We need the body that carries the coil of a feeder's drive magnet. It slides over the middle leg of a laminated E-core, 24 x 18 mm in section. The windows on either side of the leg are 45 mm deep from the pole faces and 11.5 mm wide. Across the 18 mm direction, moving walls stand 22 mm from the leg's centre.

The coil has 1,630 turns of 0.4 mm copper wire, 0.439 mm over its enamel, with two laps of tape on top. It works at 200 V. Core and coil are afterwards cast in resin, and at least 1.5 mm of resin must fit over the coil and in front of it at the pole end. The resin must stay 1 mm clear of the moving walls.

The wire is wound under tension before the core goes in. Quantity: 400 a year.

The window decides the sizes. With 2 mm of resin kept free, 9.5 mm remains beside the leg: at mid-length 0.3 play, a 1 mm tube wall and 8.2 for the winding. Eighteen layers of 0.439 wire build 7.9 mm, and the tape takes the rest.

The former is 43 mm long, which leaves 2 mm for resin at the poles. Between the 1.1 mm cheeks there is 40.8 mm, room for 91 turns a layer. Eighteen layers hold 1,638 turns, just enough.

I injection-mould it in PA6-GF30 V0: the glass filling stiffens thin cheeks against the wire, and the grade is flame-retardant beside a 200 V coil. The tube and the cheeks' inner faces have 0.5° of draft from the middle plane, where the mould parts. The bore widens by the same angle from mid-length to both ends, so two core pins can draw out. The cheeks' corners are round and follow the coil.

The part in FreeCAD (millimetres):

```python
"""Coil former."""

from math import cos, radians, sin, tan

import FreeCAD as App
import Part
from FreeCAD import Vector

CORE_W = 68
CORE_T = 18
CORE_LEG = 24
WINDOW_L = 45
FORMER_PLAY, FORMER_T, CHEEK_T, DRAFT = 0.3, 1, 1.1, 0.5
COIL_BUILD = 8.2  # 18 layers of 91 turns build 7.9 without nesting, and two laps of tape go over them
RESIN = 2
FORMER_L, FORMER_OFF = WINDOW_L - RESIN, FORMER_PLAY + FORMER_T + COIL_BUILD


def round_leg(off):
    """An outline that stands off the middle leg, at the former's mid-length."""
    x, y, z = -RESIN - FORMER_L / 2, CORE_T / 2, CORE_LEG / 2
    arcs = []
    for start, (cy, cz) in zip((0, 90, 180, 270), ((y, z), (-y, z), (-y, -z), (y, -z))):
        angles = [radians(start + a) for a in (0, 45, 90)]
        arcs.append([Vector(x, cy + off * cos(a), cz + off * sin(a)) for a in angles])
    edges = []
    for i, arc in enumerate(arcs):
        edges.append(Part.Arc(*arc).toShape())
        edges.append(Part.LineSegment(arc[2], arcs[(i + 1) % 4][0]).toShape())
    return Part.Wire(edges)


def bobbin():
    """The former with its coil wound on, as one block."""
    outline = round_leg(FORMER_OFF).translated(Vector(-FORMER_L / 2, 0, 0))
    return Part.Face(outline).extrude(Vector(FORMER_L, 0, 0))


def coil_section(z):
    """The rectangle between the cheeks at height z, before the tube is cut out."""
    grow = abs(z) * tan(radians(DRAFT))
    x, dx, dy = -RESIN - FORMER_L / 2, FORMER_L / 2 - CHEEK_T + grow, CORE_W / 2 + grow
    return Part.makePolygon([
        Vector(x - dx, -dy, z),
        Vector(x + dx, -dy, z),
        Vector(x + dx, dy, z),
        Vector(x - dx, dy, z),
        Vector(x - dx, -dy, z),
    ])


def make_coil():
    """It fills the former, whose tube and cheeks have draft from z = 0."""
    upper, lower = [
        Part.makeLoft([coil_section(0), coil_section(h)], True, True)
        for h in (CORE_W / 2, -CORE_W / 2)
    ]
    coil = upper.fuse(lower).common(bobbin())

    y, z = CORE_T / 2 + FORMER_PLAY + FORMER_T, CORE_LEG / 2 + FORMER_PLAY + FORMER_T
    half = [(y, -z), (y + z * tan(radians(DRAFT)), 0), (y, z)]
    points = [Vector(0, u, v) for u, v in half + [(-u, -v) for u, v in half]]
    tube = Part.Face(Part.makePolygon(points + points[:1])).extrude(Vector(-WINDOW_L, 0, 0))
    corners = [
        e for e in tube.Edges
        if e.BoundBox.XLength > WINDOW_L / 2 and abs(e.CenterOfMass.z) > z / 2
    ]
    return coil.cut(tube.makeFillet(FORMER_T, corners))


former = bobbin().cut(make_coil())

# The bore widens from mid-length to both ends
middle = round_leg(FORMER_PLAY)
end = round_leg(FORMER_PLAY + FORMER_L / 2 * tan(radians(DRAFT)))
for dx in (FORMER_L / 2, -FORMER_L / 2):
    former = former.cut(Part.makeLoft([middle, end.translated(Vector(dx, 0, 0))], True, True))

result = former.removeSplitter()
Part.show(result)
```
